Main part of the weatherproof housing round a tilting camera head on an aircraft's nose. 120 a year.

- Datum: the ball's centre; x along the line of sight, y along the tilt axis to the left, z up.
- It turns in a yoke with an inner radius of 67.5 and arms at y ±63.
- At its right pivot, a boss of 24 mm diameter comes through; four M2 countersunk screws at radius 17.5 fix the shell against a face at y −59, over a 1 mm gasket of 39.4 diameter.
- A cap closes the left side at y 40, with a spigot of 96.6 diameter, 5.5 deep, and an O-ring.
- Windows 2 thick, square to x: 32 diameter at y −14.5, 26 at y 16.5, both at z 0; 9 at y 0, z 27.
- The camera head enters from the left and reaches 45 from the tilt axis.
- Rain, 25 m/s of air, and altitudes up to 3,000 m.

The shell should fill the yoke without touching it. A sphere of 132 mm diameter leaves 1.5 mm, and a flat at 62 mm leaves 1 mm beside the arm. The wall is 2 mm, and 3 mm at the pivot. A recess 0.8 mm deep there leaves 2.2 mm at the screws, 1.1 mm of it under their countersinks, and lets them squeeze the 1 mm gasket.

At the open side a thickened rim has a smooth 97 mm bore. The O-ring seals in it, and the camera head passes through with 3.5 mm to spare. Each window lies in a round seat at x 55.5 with a ledge 2 mm wide for the glue, set back behind the sphere.

A sealed ball would see 31 kPa at 3,000 m, or 230 N on the cap. So the back has a 3 mm hole, with a flat 12 mm seat inside for a waterproof membrane.

Seats, rim and sphere in one piece would need a costly mould. At this number I print it in resin with the windows up, and paint it.

CAD program (build123d, mm):

```python
"""Ball shell."""

import math
from build123d import *

DIAGONALS = (45, 135, 225, 315)
BALL_D, BALL_WALL, BALL_FLAT, BALL_SEAM = 132, 2, 62, 40
WINDOWS, WINDOW_X = {"day": (-14.5, 0, 32), "thermal": (16.5, 0, 26), "pointer": (0, 27, 9)}, 55.5  # y, z, diameter
POLE_SCREW_R = 17.5
GASKET_D = 39.4
GASKET_RECESS = 0.8
BREATHER_HOLE = 3
BREATHER_SEAT = (12, 63)
POLE_SEAT = 59


def sin(angle):
    return math.sin(math.radians(angle))


def cos(angle):
    return math.cos(math.radians(angle))


def polar(r, angle):
    return r * cos(angle), r * sin(angle)


def seat(at, way, toward=None):
    """A place at a point, with its z along way."""
    return Plane(at, x_dir=toward, z_dir=way).location


def slab(x=(-1400, 300), y=(-1400, 1400), z=(-200, 400)):
    """All that lies between these limits."""
    (x0, x1), (y0, y1), (z0, z1) = sorted(x), sorted(y), sorted(z)
    return Solid.make_box(x1 - x0, y1 - y0, z1 - z0, Plane((x0, y0, z0)))


def peg(place, d, start, end):
    """A cylinder along the z of a place."""
    return place * Solid.make_cylinder(d / 2, end - start, Plane.XY.offset(start))


def chamfered(points):
    """A closed outline with the chamfers of its corners drawn in."""
    out = []
    for before, here, after in zip(points[-1:] + points, points, points[1:] + points[:1]):
        if len(here) == 2:
            out.append(here)
            continue
        for other in (before, after):
            step = here[2] / math.dist(here[:2], other[:2])
            out.append((here[0] + (other[0] - here[0]) * step, here[1] + (other[1] - here[1]) * step))
    return out


def turned(outside, bore=0):
    """A body of revolution about z; bore is a profile or a diameter."""
    inside = bore if isinstance(bore, list) else [(bore / 2, outside[0][1]), (bore / 2, outside[-1][1])]
    with BuildPart() as piece:
        with BuildSketch(Plane.XZ):
            Polygon(*chamfered(outside + inside[::-1]), align=None)
        revolve(axis=Axis.Z)
    return piece.part


SEAM_R = 48.5
POLE_WALL = 3
BALL_BACK = seat((0, 0, 0), (-1, 0, 0))


def pole(side):
    """Along the tilt axis, outward."""
    return seat((0, 0, 0), (0, side, 0), (1, 0, 0))


def ball_shell():
    """The whole shell, with a flat, a hole, a gasket's recess and four countersinks at each pivot."""
    r = BALL_D / 2
    with BuildPart() as shell:
        for radius, flat, mode in ((r, BALL_FLAT, Mode.ADD), (r - BALL_WALL, BALL_FLAT - POLE_WALL, Mode.SUBTRACT)):
            rim = math.sqrt(radius**2 - flat**2)
            with BuildSketch(Plane.YZ):
                with BuildLine():
                    arc = ThreePointArc((-flat, -rim), (0, -radius), (flat, -rim))
                    Polyline(arc @ 1, (flat, 0), (-flat, 0), arc @ 0)
                make_face()
            revolve(axis=Axis.Y, mode=mode)
        add([peg(pole(1), 24.3, -r, r), peg(pole(1), GASKET_D + 0.8, -POLE_SEAT - GASKET_RECESS, POLE_SEAT + GASKET_RECESS)], mode=Mode.SUBTRACT)
        for side in (1, -1):
            with Locations(*(pole(side) * Pos(*polar(POLE_SCREW_R, a), BALL_FLAT) for a in DIAGONALS)):
                CounterSinkHole(1.15, 2.25, depth=POLE_WALL + 1, counter_sink_angle=90)
    return shell.part


inside = BALL_D / 2 - 1
with BuildPart() as shell:
    add(ball_shell())
    add(slab(y=(BALL_SEAM, 80)), mode=Mode.SUBTRACT)
    add(pole(1) * turned([(55.4, BALL_SEAM - 6), (51.2, BALL_SEAM)], [(SEAM_R, BALL_SEAM - 6), (SEAM_R, BALL_SEAM, 0.6)]))
    for y, z, d in WINDOWS.values():
        add(peg(seat((0, y, z), (1, 0, 0)), d + 4, WINDOW_X - 2.5, 70) & Solid.make_sphere(inside))
    for y, z, d in WINDOWS.values():
        add([peg(seat((0, y, z), (1, 0, 0)), size, start, 70) for size, start in ((d, WINDOW_X), (d - 4, 45))], mode=Mode.SUBTRACT)
    add(peg(BALL_BACK, *BREATHER_SEAT, inside))
    add(peg(BALL_BACK, BREATHER_HOLE, 0, BALL_D), mode=Mode.SUBTRACT)

result = shell.part
```
